The air valves of a sack gripper ride on its frame and need a carrier that spans the two frame rails. 300 a year.

Datum: the carrier's middle; x along the rails, y across.

- Rails: 40 mm wide, at y ±260 mm, with top slots for M8 nuts.
- Valve block: 1.1 kg, 120 by 126 mm, middle at (10, 150), four M6 threads at ±52 and ±55 mm from there. The cylinders' hoses and switch plugs leave downward, within x −26 to 56 and y 104 to 196.
- A sheet hood of 1.6 kg, 196 mm wide and 290 long, middle at y = 95, covers the block. It is screwed from the sides at y −15 and 205, 13 mm above the rails.
- Shocks of about 3 g as the arm swings; dust.

The load is light, about 80 N in a shock from block and hood together, but the span is 520 mm and a flat sheet would flutter. I fold 1.5 mm DC01 into a shallow channel, 200 mm wide and 560 long, that reaches the rails' outer edges. Its two 20 mm sides raise the second moment of area from 56 to about 6,300 mm⁴.

The same sides enclose the hood and carry its four screw holes, so it needs no extra brackets. A window of 92 by 104 mm under the valve block lets hoses and plugs through and keeps metal round the block's screws.

Four M8 clearance holes, 140 mm apart along each rail, take the slot nuts. The blank is laser-cut with all its holes, folded twice and powder-coated.

The part in CadQuery (millimetres):

```python
"""Valve tray."""

import cadquery as cq

CLEAR = {3: 3.4, 4: 4.5, 5: 5.5, 6: 6.6, 8: 9, 10: 11, 12: 13.5, 16: 17.5, 20: 22}


def grid(xs, ys):
    return [(x, y) for x in xs for y in ys]


def both(value):
    return (-value, value)


def fold(width, height, t, high):
    """A sheet on z = 0 with flanges folded up along both long sides at a radius of one thickness: outside sizes."""
    outside = (
        cq.Workplane("XY")
        .box(width, height, high, centered=(True, True, False))
        .edges("|Y and <Z")
        .fillet(2 * t)
    )
    inside = (
        cq.Workplane("XY", origin=(0, 0, t))
        .box(width - 2 * t, height + 2 * t, high, centered=(True, True, False))
        .edges("|Y and <Z")
        .fillet(t)
    )
    return outside.cut(inside)


BOX_T = 1.5
RAIL_WIDE = 40
RAIL_Y = 260
TRAY_WIDE, TRAY_LONG, TRAY_HIGH = 200, 2 * RAIL_Y + RAIL_WIDE, 20
HOOD_Y = 95
VALVES_AT, VALVE_SCREWS = (10, 150), grid(both(52), both(55))
TRAY_SCREWS = grid(both(70), both(RAIL_Y))
HOOD_SCREW_UP = 13
HOOD_SCREWS = grid([HOOD_Y + y for y in both(110)], [HOOD_SCREW_UP])

window = (
    cq.Workplane("XY")
    .center(VALVES_AT[0] + 3, VALVES_AT[1])
    .rect(92, 104)
    .extrude(BOX_T)
    .edges("|Z")
    .fillet(8)
)
tray_holes = cq.Workplane("XY").pushPoints(TRAY_SCREWS).circle(CLEAR[8] / 2).extrude(BOX_T)
valve_holes = (
    cq.Workplane("XY")
    .center(*VALVES_AT)
    .pushPoints(VALVE_SCREWS)
    .circle(CLEAR[6] / 2)
    .extrude(BOX_T)
)
hood_holes = cq.Workplane("YZ").pushPoints(HOOD_SCREWS).circle(4 / 2).extrude(TRAY_WIDE, both=True)

result = (
    fold(TRAY_WIDE, TRAY_LONG, BOX_T, TRAY_HIGH)
    .cut(window)
    .cut(tray_holes)
    .cut(valve_holes)
    .cut(hood_holes)
)
```
